- Joins a sloping stay to the belt post of a crash sled's seat rig, and carries the belt retractor.
- Datum: the stay's middle line, x = 0, and height above the deck.
- The post's front face is upright steel sheet. At a height of 767 it spans x = −6 to +102, and its left edge leans right by 15 mm per 100 of height.
- The stay is 45 mm square steel tube. It rises at 50° from the front and ends on this part at a height of 775.
- The retractor hangs by one M10 screw behind the part, left of the post. Its body starts 40 above the screw and reaches 45 to the right of it; it must clear the post.
- Belt pull: 6 kN.
- Four a year, welded to post and stay.

The stay's line meets the post close to its edge, so over a third of the tube's width would miss it. A plate between them catches the whole tube and spreads its push over the post's thin face.

It is S355, cut 140 wide and 175 high with corners of 6, and centred at a height of 767. The tube's sloping end covers 45 by 69 on it, which leaves room for weld all round. To the right, the plate overlaps the post by about 76 mm.

The left part stands free beside the post, and there the retractor goes. One M10 hole is tapped at x = −45, 55 above the centre. The body then ends at x = 0, left of the leaning post at that height.

The belt's 6 kN bends this free part. The post's edge is 47 from the screw at that height, and as the screw sits 32.5 below the top, only a strip 65 high is counted on. At 16 thick that gives about 102 MPa, under a third of the steel's yield of 355, and the M10 finds enough thread without a nut.

CAD program (CadQuery, mm):

```python
"""Stay head. The origin is the plate's centre, 767 above the deck, on the face that meets the post; y points to the rear."""

import cadquery as cq

EDGE_BREAK = 0.4  # on the cut plates that a hand meets
RIG_T = 16
RETRACTOR_AT = (-45, 55)


plate = (
    cq.Workplane("XZ")
    .rect(140, 175)
    .extrude(RIG_T)
    .edges("|Y")
    .fillet(6)
    .faces("<Y or >Y")
    .edges()
    .chamfer(EDGE_BREAK)
)
result = (
    plate.faces("<Y")
    .workplane(origin=(0, 0, 0))
    .pushPoints([RETRACTOR_AT])
    .hole(10)
)
```
